- The large gear that swings a robot's arm sideways, through 80° at up to 60°/s.
- Mesh: a steel pinion with 22 teeth, module 1.5, 20° pressure angle and 10 mm face, 49.5 mm away. The reduction is 2:1.
- Shaft: 12 mm, with a 4 × 4 × 14 mm key. It ends 15.5 mm beyond the spacer on which the gear sits. The pinion's teeth start level with that end of the spacer.
- An 18 mm washer and an M5 screw in the shaft's end must clamp the gear against that spacer.
- Torque: 10 N m rated, 18 N m peak.
- Only the mesh is covered. Children can reach the rest, so no opening may admit a finger.
- Indoors, lightly greased; 60 a year.

The ratio and centre distance fix 44 teeth at module 1.5. The pitch radius is 33 mm, so the teeth carry 10/0.033 = 303 N rated and 545 N peak. Over a 10 mm face, the peak root stress is about 545/(10 × 1.5 × 0.4) = 91 MPa, which C45 takes without hardening.

The hub makes the gear 16 mm long in all. That is 0.5 mm more than the shaft's end, so the washer clamps the gear and not the shaft. It also gives the 14 mm key its full length. At 18 N m the key's side in the hub sees 3,000/(14 × 1.5) = 143 MPa. The 24 mm hub leaves 4.2 mm over the keyway.

Twelve holes take off about 18 g. They are only 5 mm wide, too small for a child's finger.

The blank is turned, broached and hobbed, then drilled. Nickel plating protects the exposed steel.

CAD program (build123d, mm):

```python
"""Roll gear."""

import math
from collections import namedtuple
from build123d import *

KEY = {2: (1.2, 1), 3: (1.8, 1.4), 4: (2.5, 1.8), 5: (3, 2.3)}
LEAD_IN = 0.4
MODULE = 1.5
GEAR_TEETH = 44
GEAR_W = 10
BACKLASH = 0.08
Turned = namedtuple("Turned", "start outside inside", defaults=[()])
ROLL_GEAR = Turned(0, [(MODULE * (GEAR_TEETH + 2), GEAR_W), (24, 16)], [(12, 16)])
ROLL_KEY = (4, 14, 21.5, 12)
GEAR_HOLES, GEAR_HOLE_CIRCLE = 5, 42  # too small for a child's finger
UP = (Align.CENTER, Align.CENTER, Align.MIN)
CUT = Mode.SUBTRACT


def polar(r, angle, about=(0, 0)):
    return about[0] + r * math.cos(math.radians(angle)), about[1] + r * math.sin(math.radians(angle))


def circle_of(d, count=4, start=45, about=(0, 0)):
    return [polar(d / 2, start + 360 * k / count, about) for k in range(count)]


def on(z, points):
    return [(x, y, z) for x, y in points]


def rounded(points, radius):
    """A polygon with round corners."""
    if sum(a[0] * b[1] - a[1] * b[0] for a, b in zip(points, points[1:] + points[:1])) < 0:
        points = points[::-1]
    with BuildSketch() as sketch:
        Polygon(*points, align=None)
        if radius:
            fillet(sketch.vertices(), radius)
    return sketch.sketch


def disc(d, z0, z1, points=((0, 0),), mode=Mode.ADD):
    with Locations(*on(z0, points)):
        Cylinder(d / 2, z1 - z0, align=UP, mode=mode)


def contour(start, steps, inside=False):
    """Radius and z along one side of a turned piece, with a lead-in on each corner that stands out."""
    way, points, z0 = -1 if inside else 1, [], start
    for k, (d, z1) in enumerate(steps):
        for z, other, along in ((z0, k - 1, 1), (z1, k + 1, -1)):
            free = d and (other not in range(len(steps)) or way * (d - steps[other][0]) > 2 * LEAD_IN)
            points += [(d / 2 - way * LEAD_IN, z), (d / 2, z + along * LEAD_IN)][::along] if free else [(d / 2, z)]
        z0 = z1
    return points


def half_section(size):
    inside = contour(size.start, size.inside or [(0, size.outside[-1][1])], inside=True)
    return Plane.XZ * rounded(contour(size.start, size.outside) + inside[::-1], 0)


def keyway(width, bore, z0, z1):
    with Locations((0, 0, z0)):
        Box(bore / 2 + KEY[width][1], width, z1 - z0, align=(Align.MIN, Align.CENTER, Align.MIN), mode=CUT)


def flank(module, teeth):
    """Radius and half angle of a 20 degree involute tooth: root, end of the root's blend, half a module inside the pitch circle, pitch circle, half a module outside it, tip."""
    r = module * teeth / 2
    base = r * math.cos(math.radians(20))
    involute = lambda at: math.tan(a := math.acos(min(base / at, 1))) - a
    half = lambda at: math.degrees((math.pi * module / 2 - BACKLASH) / 2 / r + involute(r) - involute(at))
    root, foot = r - 1.25 * module, r - 0.95 * module
    return [(root, half(foot) + math.degrees(0.2 * module / root)), *((at, half(at)) for at in (foot, r - module / 2, r, r + module / 2, r + module))]


def toothed(side, teeth):
    """The outline of a wheel from one side of a tooth; a tooth stands on +x."""
    edges = []
    for k in range(teeth):
        rise, fall = ([polar(r, 360 * k / teeth + s * a) for r, a in side] for s in (-1, 1))
        edges += [Edge.make_line(*rise[:2]), Edge.make_spline([Vector(p) for p in rise[1:]]), Edge.make_line(rise[-1], fall[-1]),
                  Edge.make_spline([Vector(p) for p in fall[:0:-1]]), Edge.make_line(fall[1], fall[0]),
                  Edge.make_line(fall[0], polar(side[0][0], 360 * (k + 1) / teeth - side[0][1]))]
    return Face(Wire(edges))


with BuildPart() as gear:
    revolve(half_section(ROLL_GEAR))
    extrude(toothed(flank(MODULE, GEAR_TEETH), GEAR_TEETH), 20, both=True, mode=Mode.INTERSECT)
    keyway(ROLL_KEY[0], ROLL_KEY[3], 0, 16)
    disc(GEAR_HOLES, 0, GEAR_W, circle_of(GEAR_HOLE_CIRCLE, 12, 15), CUT)

result = gear.part
```
